A strap across the shin of a leg brace closes on itself with hook and loop, and its wearer has to peel it open with one hand. This part gives the fingers something to pull. The strap is 38 mm wide and 2 mm thick; from the middle of the shin its front face is flat for about 25 mm toward the outer side, and then curves away round the leg. The strap's outer side lies 60 mm from the middle, and the grip should stand clear beyond it. Allow a pull of 50 N, sweat and washing, and no hard edge against clothing. One brace in each set has it, on the left leg only: 20 a year.

A plain strip of the same kind of webbing as the strap is enough: it washes like the strap and has no hard edge. It is cut by hand from flat stock, 2 mm thick.

At 124 mm long, it starts at the middle of the shin, has the 25 mm of flat strap to be sewn to, and still reaches 64 mm past the strap's outer side, which a hand can grasp. It is 25 mm wide, so both its long edges stay within the 38 mm strap where they are sewn. A pull of 50 N over 25 × 2 mm is 1 MPa, which webbing doesn't notice. The corners are rounded to 4 mm, so that they don't catch. Cut webbing frays in the wash, so every cut edge is sealed with a hot knife, and its bead is pressed flat while soft, so that it doesn't become a hard edge.

CAD program (CadQuery, mm):

```python
"""A shin tab. Its origin is the middle of the face that lies on the strap; the end at x = -62 goes to the middle of the shin, and +x points to the leg's outer side."""

import cadquery as cq

WEB = 2
WEB_NARROW = 25


def make_patch(wide, high, thick, corner):
    return cq.Workplane("XZ").rect(wide, high).extrude(thick).edges("|Y").fillet(corner)


A_SHIN_TAB = (124, WEB_NARROW)

result = make_patch(*A_SHIN_TAB, WEB, 4)
```
